In the head of an animatronic figure, a pair of fangs rocks about a level pin, driven by a crank and rod. This part holds one end of the pin and the whole drive at their right distance.

Side view, origin on the pin, x forward and z up, in mm:

- it stands upright on a horizontal steel plate whose top is at z = 71, from x = −236 to −104, and is permanently joined there;
- the pin's M8 threaded end passes through at the origin and takes a nut; another part holds its other end;
- the drive's axis is at (−270, 111): a crank with a 35 mm bearing goes in from one side, a 68 mm round housing bears on the other, with three M6 screws on a 50.8 mm circle, one straight down;
- a blocked mouth can put 1.7 kN into the rod, roughly along x. The rod acts 113 mm above the pin and 26 mm from this part's face, on the crank's side; the fangs, caught about 100 mm ahead of the pin, push back up or down.

Space round the pin is needed for the fangs. One per figure, 12 a year.

The rod's force pushes the drive one way and the pin the other, so I want both in one piece, with the load close beside its plane. That makes it a flat upright plate.

At the rear it is 81 mm high and starts at x = −312, so the 68 mm housing has full support. Its straight lower edge, at z = 71, stands on the horizontal plate for the weld. From x = −90 it slopes down to a small nose round the pin, only 42 mm wide, which leaves room for the fangs.

The weakest place is where the slope begins, 46 mm wide when measured square to its upper edge. There 1.7 kN at the pin acts about 87 mm off the middle: 148 N m. The caught fangs add 1.7 × 113 / 100 = 1.9 kN up or down, 74 mm off the middle: 142 N m more. If this plate took it all, 290 N m would make roughly 167 MPa in 5 mm plate. The rod also runs 28 mm beside the plate's middle and bends it flatwise at the housing's front edge: 48 N m on a height of 81 mm, or roughly 142 MPa. S355 bears twice the larger figure.

The holes are 8.2 mm for the pin's thread, 37 mm for the crank bearing and three of 6.6 mm. All are laser-cut with the outline, so the distance from pin to drive is right to within the play of the screws and the pin, 0.4 mm at most. That shifts the fangs' stroke by only 0.2°.

The model, in build123d:

```python
"""Mouth plate, drawn lying flat: the origin is on the pin, x runs forward, y is the side view's z, and the thickness runs along z."""

import math
from collections import namedtuple
from build123d import *

PLATE = 5
CLEARANCE = {3: 3.4, 4: 4.5, 5: 5.5, 6: 6.6, 8: 9, 10: 11, 12: 13, 14: 15}
SHOULDER = (1030, 190, 558)
FINGER_DROOP = 22.5
MOUTH_PIVOT = (1200, 545)
HUB_LENGTH = 100
HUB_GAP = 3
BRIDGE_Z = HUB_LENGTH + 2 * HUB_GAP
Linkage = namedtuple("Linkage", "crank lever rod lever_at off_mid hand motor_at eye short", defaults=(0,))
LINKAGES = {"Sway": Linkage(40, 228, 125, 0, 0, 1, 90, 10),
            "Nod": Linkage(30, 213, 110, -72, 0, 1, 214, 10),
            "Shoulder": Linkage(35, 166, 135, 120, 0, 1, -90, 10, 15),
            "Finger": Linkage(20, 90, 270, 180 - FINGER_DROOP, -7.5, -1, -90, 8),
            "Mouth": Linkage(20, 113, 270, 90, 0, 1, -90, 8)}
MOTOR_PCD = 50.8
CRANK_WINDOW = 37


def polar(length, angle):
    return Vector(length * math.cos(math.radians(angle)), length * math.sin(math.radians(angle)))


def heading(a, b):
    return math.degrees(math.atan2(b[1] - a[1], b[0] - a[0]))


def xy(point):
    return point.X, point.Y


def along(point, way):
    """A frame at the point whose z runs that way."""
    return Plane(Vector(point), z_dir=Vector(way)).location


LEAD_IN, LONG_LEAD = 0.5, 1
Flat = namedtuple("Flat", "corners radius thickness windows holes", defaults=((), ()))  # windows: (x, y, diameter)
UP = Vector(0, 0, 1)


def hole_cutter(hole):
    """A reamed or countersunk hole has a lead-in at its mouth."""
    r, lead = hole.d / 2, {"ream": LEAD_IN, "sink": LONG_LEAD}.get(hole.fit, 0)
    with BuildPart() as part:
        with BuildSketch(Plane.XZ):
            Polygon((0, 0), (r + lead, 0), *[(r, lead)] * bool(lead), (r, hole.depth), (0, hole.depth), align=None)
        revolve()
    return along(hole.at, hole.way) * part.part


def linkage_points(link):
    """Crank centre, crank pin and lever pin about the pivot. Unless the rod is short, the crank lies in line with both ends of the lever's stroke."""
    middle = link.lever_at - link.off_mid
    centre = polar(math.sqrt(link.lever ** 2 - link.crank ** 2), middle) + polar(link.rod + link.short, middle + 90 * link.hand)
    tip = polar(link.lever, link.lever_at)
    far = (tip - centre).length
    opening = math.degrees(math.acos((far ** 2 + link.crank ** 2 - link.rod ** 2) / (2 * far * link.crank)))
    return centre, centre + polar(link.crank, heading(xy(centre), xy(tip)) - link.hand * opening), tip


def motor_windows(link, pivot=(0, 0)):
    centre = linkage_points(link)[0] + Vector(pivot)
    return [(*xy(centre), CRANK_WINDOW), *((*xy(centre + polar(MOTOR_PCD / 2, link.motor_at + a)), CLEARANCE[6]) for a in (0, 120, 240))]


HEAD_DECK_Z = SHOULDER[2] - BRIDGE_Z / 2
MOUTH_SEAT = HEAD_DECK_Z + BRIDGE_Z + PLATE - MOUTH_PIVOT[1]
MOUTH_PLATE = Flat([(-312, MOUTH_SEAT), (-90, MOUTH_SEAT), (-20, -22), (22, -22), (22, 25), (-90, 135), (-225, 152), (-312, 152)], 12, PLATE,
                   [(0, 0, 8.2), *motor_windows(LINKAGES["Mouth"])])
flat = MOUTH_PLATE

cutters = [hole_cutter(hole) for hole in flat.holes]
with BuildPart() as part:
    with BuildSketch() as sketch:
        Polygon(*(corner[:2] for corner in flat.corners), align=None)
        fillet([v for v in sketch.vertices() if any(len(c) == 2 and math.dist(c, xy(v)) < 0.01 for c in flat.corners)], flat.radius)
        for x, y, d in flat.windows:
            with Locations((x, y)):
                Circle(d / 2, mode=Mode.SUBTRACT)
    extrude(amount=flat.thickness, dir=UP)
    for cutter in cutters:
        add(cutter, mode=Mode.SUBTRACT)

result = part.part
```
